Air distributors stand above the frame of a bottle gripper, where their hoses have room to bend. Design the support, which spans the frame. Datum: the middle of the frame, at its top face.

The frame's two beams are 40 mm wide, centred 220 to either side. Each has a slot along its middle with M8 nuts that slide, and their screws must be tightened from above. A distributor is 250 long, 36 wide and 34 high and weighs 0.7 kg. Its long side lies across the frame, and its base belongs at height 132. Two M5 threads in that base stand at −115 and +5 across the frame. Reckon with 2 g of shaking on top of its weight.

Don't stand out more than 10 mm beyond the beams. There are four supports on a gripper, two of them with a distributor, which makes 800 a year.

The support is an arch with its feet on the beams. One strip of aluminium 5052-H32, 40 mm wide and 3.04 thick, is laser-cut and bent four times. This alloy takes the bends, which have an inner radius of 4 mm.

The feet turn inward, so they sit on the beams and the legs stand only 3.5 mm outside them. That puts the foot screws under the top of the arch. Two 14 mm holes above them let a key, and even the screw's 13 mm head, come down from above.

Under 2 g and its own weight the distributor pulls with 21 N. At mid-span that gives at most 21 × 484 / 4 = 2.5 N m. Beside a 5.5 mm hole the strip has 53 mm³, so the stress is below 50 MPa, about a quarter of the yield strength. All four are drilled alike, so any of them can take a distributor.

CAD program (build123d, mm):

```python
"""Hoop. The frame's top face, the brief's datum, lies at z = -60 here."""

import math
from typing import NamedTuple
from build123d import *

FRONT = (1, 0, 0)
FAR = (0, 1, 0)
UP = (0, 0, 1)
DOWN = (0, 0, -1)
ORIGIN = (0, 0, 0)
BOTH = (-1, 1)
LEAD_IN = 0.8  # chamfer on seats and spigots
PITCH = {3: 0.5, 4: 0.7, 5: 0.8, 6: 1, 8: 1.25, 10: 1.5, 12: 1.75, 16: 2, 20: 2.5, 24: 3}
CLEARANCE = {3: 3.4, 4: 4.5, 5: 5.5, 6: 6.6, 8: 9, 10: 11, 12: 13.5, 16: 17.5, 24: 26}


class Holes(NamedTuple):
    """Like holes. at: their mouths; kind: through, blind, drilled (blind, with the drill's point), tap, tap through or ream; spot: diameter and height of a counterbore over the mouth."""
    name: str
    up: tuple
    at: list
    d: float
    depth: float
    kind: str = "through"
    spot: tuple = ()
    fine: float = 0

    @property
    def pitch(self):
        return self.fine or PITCH[self.d]

    @property
    def tap_drill(self):
        return round(self.d - self.pitch + 0.01, 1)

    @property
    def drill_depth(self):
        return self.depth + 2 * self.pitch


class Seat(NamedTuple):
    """A bore that stands on its floor at `at`. rough: its diameter as cast; spigot: the diameter of a boss left in it."""
    name: str
    up: tuple
    at: tuple
    d: float
    height: float
    rough: float = 0
    fit: bool = False
    spigot: float = 0


class Chamfer(NamedTuple):
    """A lead-in at the other mouth of a bore."""
    name: str
    up: tuple
    at: tuple
    d: float


class Flat(NamedTuple):
    """A face milled over length x width about `at`, with the face mill's radius in its corners."""
    name: str
    up: tuple
    at: tuple
    length: float
    width: float
    height: float


class Slot(NamedTuple):
    """A slot with round ends; at: the middle of its floor."""
    name: str
    up: tuple
    at: tuple
    length: float
    width: float
    height: float


FACE_MILL_R = 40


def plane(at, up):
    return Plane(at, x_dir=UP if up[0] and up[1] else FAR if up[0] else FRONT, z_dir=up)


def facing(at, up, turn=0):
    return plane(at, up).location * Rot(0, 0, turn)


def polar(r, angle, about=(0, 0)):
    return about[0] + r * math.cos(math.radians(angle)), about[1] + r * math.sin(math.radians(angle))


def mouths(frame, *groups, lift=0):
    """The places of the screws, pins or plugs in these holes."""
    return [frame * facing(at, holes.up) * Pos(0, 0, lift) for holes in groups for at in holes.at]


def tangents(circles):
    """The straight stretches of an outline that runs anticlockwise round circles (x, y, r); a negative r is a hollow."""
    lines = []
    for (x0, y0, r0), (x1, y1, r1) in zip(circles, circles[1:] + circles[:1]):
        normal = math.degrees(math.atan2(y1 - y0, x1 - x0) - math.acos((r0 - r1) / math.hypot(x1 - x0, y1 - y0)))
        lines.append((polar(r0, normal, (x0, y0)), polar(r1, normal, (x1, y1))))
    return lines


def oblong(x0, x1, y0, y1, r):
    return [(x0 + r, y0 + r, r), (x1 - r, y0 + r, r), (x1 - r, y1 - r, r), (x0 + r, y1 - r, r)]


def outline(circles, on=Plane.XY):
    lines = tangents(circles)
    with BuildSketch(on) as sketch:
        with BuildLine():
            for (a, b), (c, _) in zip(lines, lines[1:] + lines[:1]):
                Line(a, b)
                TangentArc(b, c, tangent=Vector(b) - Vector(a))
        make_face()
    return sketch.sketch


def profile(corners, on=Plane.XZ):
    """A polygon of corners (x, y), or (x, y, radius) where they are rounded."""
    with BuildSketch(on) as sketch:
        with BuildLine():
            Polyline(*[c[:2] for c in corners], close=True)
        make_face()
        for x, y, r in (c for c in corners if len(c) == 3):
            fillet(sketch.vertices().sort_by_distance((x, y, 0))[0], r)
    return sketch.sketch


def turned(corners, at=ORIGIN, up=UP):
    """A solid of revolution from corners (r, z)."""
    axis = plane(at, up)
    with BuildPart() as body:
        revolve(profile(corners, Plane(at, x_dir=axis.x_dir, z_dir=-axis.y_dir)), Axis(at, up))
    return body.part


def machine(*cuts):
    """Cuts faces, seats and holes from the part that is being built."""
    for cut in cuts:
        if isinstance(cut, Flat):
            patch = oblong(-cut.length / 2, cut.length / 2, -cut.width / 2, cut.width / 2, FACE_MILL_R)
            extrude(outline(patch, plane(cut.at, cut.up)), cut.height, dir=cut.up, mode=Mode.SUBTRACT)
        elif isinstance(cut, Slot):
            ends = [(s * (cut.length - cut.width) / 2, 0, cut.width / 2) for s in BOTH]
            extrude(outline(ends, plane(cut.at, cut.up)), cut.height, dir=cut.up, mode=Mode.SUBTRACT)
        elif isinstance(cut, Chamfer):
            add(turned([(0, -LEAD_IN), (cut.d / 2, -LEAD_IN), (cut.d / 2 + LEAD_IN, 0), (0, 0)], cut.at, cut.up), mode=Mode.SUBTRACT)
        elif isinstance(cut, Seat):
            r, h = cut.d / 2, cut.height
            mouth = [(r, h - LEAD_IN), (r + LEAD_IN, h)] if cut.fit else [(r, h)]
            add(turned([(cut.spigot / 2, 0), (r, 0), *mouth, (cut.spigot / 2, h)], cut.at, cut.up), mode=Mode.SUBTRACT)
        else:
            r = cut.d / 2
            head = [(0, cut.spot[1]), (cut.spot[0] / 2, cut.spot[1]), (cut.spot[0] / 2, 0)] if cut.spot else [(0, 0)]
            tip = [(cut.tap_drill / 2, -cut.depth), (cut.tap_drill / 2, -cut.drill_depth), (0, -cut.drill_depth)] if cut.kind == "tap" else [(0, -cut.depth - 0.6 * r * (cut.kind == "drilled"))]
            tool = turned([*head, (r, 0), (r, -cut.depth), *tip])
            with Locations(*mouths(Pos(), cut)):
                add(tool, mode=Mode.SUBTRACT)


class Bent(NamedTuple):
    """Sheet bent along a path of its middle line, drawn on a plane and running from it for its width."""
    on: Plane
    path: list
    width: float
    t: float
    radius: float


def folded(sheet):
    corners, sides = [Vector(p) for p in sheet.path], ([], [])
    runs = [(b - a).normalized() for a, b in zip(corners, corners[1:])]
    for corner, before, after in zip(corners, runs[:1] + runs, runs + runs[-1:]):
        mitre = Vector(-before.Y - after.Y, before.X + after.X) / (1 + before.dot(after))
        turn = before.cross(after).Z
        for side, hand in zip(sides, BOTH):
            at = corner + mitre * hand * sheet.t / 2
            side.append((at.X, at.Y, sheet.radius + sheet.t * (turn * hand < 0)) if turn else (at.X, at.Y))
    with BuildPart() as body:
        extrude(profile(sides[0] + sides[1][::-1], sheet.on), sheet.width, dir=sheet.on.z_dir)
    return body.part


def mirrored(half):
    return half + [(a, -b) for a, b in half[::-1]]


def sheet_piece(sheet, *holes):
    with BuildPart() as piece:
        add(folded(sheet))
        machine(*holes)
    return piece.part


FRAME_W = 480
FRAME_TOP = -60
PROFILE_W = 40
RAIL_X = (FRAME_W - PROFILE_W) / 2
HOOP_TOP = 72
HOOP_W = 40
HOOP_T = 3.04
DISTRIBUTOR_X, DISTRIBUTOR_SCREWS = -55, (-60, 60)
HOOP = Bent(Plane.ZX.offset(-HOOP_W / 2), mirrored([(FRAME_TOP + HOOP_T / 2, RAIL_X - 16), (FRAME_TOP + HOOP_T / 2, RAIL_X + 22), (HOOP_TOP - HOOP_T / 2, RAIL_X + 22)]), HOOP_W, HOOP_T, 4)
HOOP_BOLTS = Holes("screw hole", UP, [(s * RAIL_X, 0, FRAME_TOP + HOOP_T) for s in BOTH], CLEARANCE[8], HOOP_T)
HOOP_ACCESS = Holes("access hole", UP, [(s * RAIL_X, 0, HOOP_TOP) for s in BOTH], 14, HOOP_T)
HOOP_VALVE_BOLTS = Holes("screw hole", DOWN, [(DISTRIBUTOR_X + x, 0, HOOP_TOP - HOOP_T) for x in DISTRIBUTOR_SCREWS], CLEARANCE[5], HOOP_T)

result = sheet_piece(HOOP, HOOP_BOLTS, HOOP_ACCESS, HOOP_VALVE_BOLTS)
```
